- One of two parallel bars that hold the strap of a robot's teaching pendant beneath a cart's worktop.
- It is held against the underside of a 4 mm steel lip. Measured forwards from the bracket's upright, the lip's flat part runs from 10 to 50 mm, with 4.5 mm holes at 20 and 40 mm.
- The strap is 30 mm wide and hangs behind the upright, with a little room to spare.
- One bar may have to take 100 N at its free end when a student leans on the pendant.
- Screw ends must not show or scratch underneath.
- Needed: 300 a year.

This is a plain cantilever, so I saw it from 10 x 15 mm flat bar in 6061 and stand the 15 mm side upright, where it resists bending best.

The bar is 90 mm long. It starts 47 mm in front of the upright, just inside the lip's end, and runs 43 mm behind it, which takes the 30 mm strap with room to spare.

Two M4 threads go in from the top, 20 and 40 mm in front of the upright. They are blind, with 8.5 mm of thread, and about 4 mm of metal stays below the drill's point, so the underside is smooth.

The bar is weakest at the rear screw, 63 mm from the load. Counting only the 6 mm of width left beside the thread, 100 × 63 / 225 = 28 MPa, a small part of what 6061 bears. The bars are tumbled to soften the sawn edges and painted.

The part in CadQuery (millimetres):

```python
"""Hook prong."""

import math
import cadquery as cq

PITCH = {3: 0.5, 4: 0.7, 5: 0.8, 6: 1, 8: 1.25, 10: 1.5, 16: 1.5}
TAP_DRILL = {3: 2.5, 4: 3.3, 5: 4.2, 6: 5, 8: 6.8, 10: 8.5}
PRONG_SCREWS = (-40, -20)
PRONG = (10, 15, 90)
PRONG_END = -47
PRONG_TAP = 8.5


def blind_tap(m, depth):
    """Thread with the drilled room and the drill's point below it."""
    drilled, core = depth + 2 * PITCH[m], TAP_DRILL[m]
    point = core / 2 / math.tan(math.radians(59))
    return (
        cq.Workplane("XZ")
        .polyline([
            (0, 0),
            (m / 2, 0),
            (m / 2, -depth),
            (core / 2, -depth),
            (core / 2, -drilled),
            (0, -drilled - point),
        ])
        .close()
        .revolve(360, (0, 0), (0, 1))
    )


def make_hook_prong():
    width, height, length = PRONG
    prong = (
        cq.Workplane("XY", origin=(0, PRONG_END, -height))
        .box(width, length, height, centered=(True, False, False))
    )
    tap = blind_tap(4, PRONG_TAP)
    for y in PRONG_SCREWS:
        prong = prong.cut(tap.translate((0, y, 0)))
    return prong


result = make_hook_prong()
```
